Our glass lifter's cup frame swings by hand on a 30 mm pin in a fork, and this is the bearing housing in the cup frame. The fork's inner faces stand 90 mm apart, centred on the boom.

Two plates of the frame, 9.5 mm thick, are joined to the housing. Their outer faces are 44 mm either side of the middle, and they mustn't rub on the fork. The pin runs in two wrapped bushes, 30 mm inside, 34 mm outside and 20 mm long.

The hard case is the pin standing upright with a 608 kg pane out in front. The frame and pane then weigh down on the fork with 6.5 kN and tip the housing with 2 kN·m. Rain and site dust. 150 needed a year.

The tipping moment decides the layout: the bushes belong as far apart as the fork allows. The boss is 89.4 mm long, with 0.3 mm of play at each fork face, and has a bush in each end. Their middles are 69.4 mm apart, so each carries 2,000 / 0.0694 = 28.8 kN, or 48 MPa on 30 × 20 mm.

It also stands 0.7 mm out of the frame's plates. Its end faces therefore take the weight on the fork, and the plates don't rub. On some 520 mm², 6.5 kN is about 12 MPa.

The boss is turned from S355, which welds to the plates, and is zinc coated together with them after welding. It is 44.45 mm outside with a straight 34 mm bore, which leaves a wall of 5.2 mm. One bore diameter right through lets both bush seats be bored in one pass. That must wait until the boss is in the frame, because the welds pull its wall in just where the bushes sit: it is welded in with a 33 mm bore, and bored to 34 H7 after welding and coating. The welds go on the plates' inner sides, since a bead outside would rub on the fork. Small chamfers of 0.5 mm lead the bushes in and take the sharp edge off the running faces.

CAD program (CadQuery, mm):

```python
"""Swing boss."""

import cadquery as cq

FORK_Y = 45

# for wrapped bushes ISO 3547, 30 x 34
half = FORK_Y - 0.3
result = (
    cq.Workplane("XY")
    .workplane(offset=-half)
    .circle(22.225)
    .circle(17)
    .extrude(2 * half)
    .faces("|Z")
    .edges()
    .chamfer(0.5)
)
```
